A robot's fork has an open cheek on each side, one with a belt drive and one with wiring. Each needs a removable lid against dust (IP50). Datum: the wrist axis on the cheek's machined face.

- The face's outline is two arcs, R56 about (0, 0) and R50 about (124, 0), joined by tangents. Both cheeks are alike.
- M3 threads, 8 deep, at (-51.5, 0), (169.5, 0), (2, ±51.5) and (124, ±45.5).
- A rubber gasket lies between, 0.85 mm thick when pressed.
- The tallest rigid thing inside is a Ø24 pulley hub on the wrist axis, 12.5 mm above the face. It turns.
- Outside, the lid may stand up to 20 mm above the face.
- No load but handling.
- Two per arm, 800 a year.

The outline is symmetrical about its long axis, so one shape fits both cheeks. At 800 a year a single mould pays, and ABS is tough enough for the handling.

The shell is 16 mm high with a 2.5 mm wall. With the pressed gasket its roof lies 14.35 mm above the face, 1.85 mm clear of the turning hub. The sides have 2° of draft to leave the mould, and the top edge is rounded by 8 mm.

The screws sit at the rim, where the curved wall would be in their way. Each has a scallop of 3.6 mm radius, open to the outside, so an M3 cap head and its key go straight in. The head bears on a solid tab 4 mm thick with a Ø3.4 hole. Inside, the wall follows the scallops at the same thickness. Nothing is undercut, so the mould needs no slides. ABS cracks from sharp inner corners, so those of the scallops, at the tabs, under the roof and inside along the side wall, have a radius of 0.5 mm. This still leaves a flat seat of 3.1 mm radius for the screw's head of 2.75 mm.

The part in CadQuery (millimetres):

```python
"""Wrist cover. z = 0 is its rim, which lies on the pressed gasket, 0.85 above the cheek's face."""

import math
import cadquery as cq

CLEAR = 3.4  # M3, ISO 273, medium
DRAFT = 1
SHELL = 2.5
SHELL_CORNER = 0.5  # the round in the scallops' inner corners; it leaves a flat seat for the screws' heads
TAB = 4
FORK_R0 = 56
FORK_R1 = 50
FORK_X = 124
RIM = 4.5
OVAL_SCREWS = [
    (RIM - FORK_R0, 0),
    (FORK_X + FORK_R1 - RIM, 0),
    (2, RIM - FORK_R0),
    (2, FORK_R0 - RIM),
    (FORK_X, RIM - FORK_R1),
    (FORK_X, FORK_R1 - RIM),
]
OVAL_COVER_H = 16
OVAL_EDGE = 8
OVAL_DRAFT = 2
NOTCH_R = 3.6


def outline(plane, r0, r1, length):
    """The wire around two circles, the second one length along the plane's x, and their tangents."""
    c = (r0 - r1) / length
    s = math.sqrt(1 - c**2)
    return (
        cq.Workplane(plane)
        .moveTo(r0 * c, -r0 * s)
        .lineTo(length + r1 * c, -r1 * s)
        .threePointArc((length + r1, 0), (length + r1 * c, r1 * s))
        .lineTo(r0 * c, r0 * s)
        .threePointArc((-r0, 0), (r0 * c, -r0 * s))
        .close()
        .val()
    )


def prism(r0, r1, length, start, end, draft, at=(0, 0), way=(1, 0, 0)):
    """An outline drawn up from start to end; it narrows by draft toward its end."""
    inset = (end - start) * math.tan(math.radians(draft))
    bottom = outline(cq.Plane((*at, start), way, (0, 0, 1)), r0, r1, length)
    top = outline(cq.Plane((*at, end), way, (0, 0, 1)), r0 - inset, r1 - inset, length)
    return cq.Workplane(obj=cq.Solid.makeLoft([bottom, top], True))


def cover_form(wall=0):
    """The cover's outer form with the scallops for its screws, or with a wall the room inside it."""
    form = (
        prism(FORK_R0 - wall, FORK_R1 - wall, FORK_X, 0, OVAL_COVER_H - wall, OVAL_DRAFT)
        .faces(">Z")
        .edges()
        .fillet(OVAL_EDGE - wall)
    )
    for x, y in OVAL_SCREWS:
        way = (0, y, 0) if y else (x, 0, 0)
        r = NOTCH_R + wall
        scallop = prism(r, r + 3, 30, -1 if wall else TAB, OVAL_COVER_H + 1, -DRAFT, (x, y), way)
        if wall:  # where the scallop's wall meets the roof and the side wall, inside
            form = form.cut(scallop)
            rim = cq.selectors.BoxSelector(
                (x - 10, y - 10, 1), (x + 10, y + 10, OVAL_COVER_H), boundingbox=True
            )
            form = form.edges(rim).fillet(SHELL_CORNER)
        else:  # where the scallop's wall stands on the screw's tab
            form = form.cut(scallop.faces("<Z").edges().fillet(SHELL_CORNER))
    return form


holes = cq.Workplane("XY").pushPoints(OVAL_SCREWS).circle(CLEAR / 2).extrude(TAB)

result = cover_form().cut(cover_form(SHELL)).cut(holes)
```
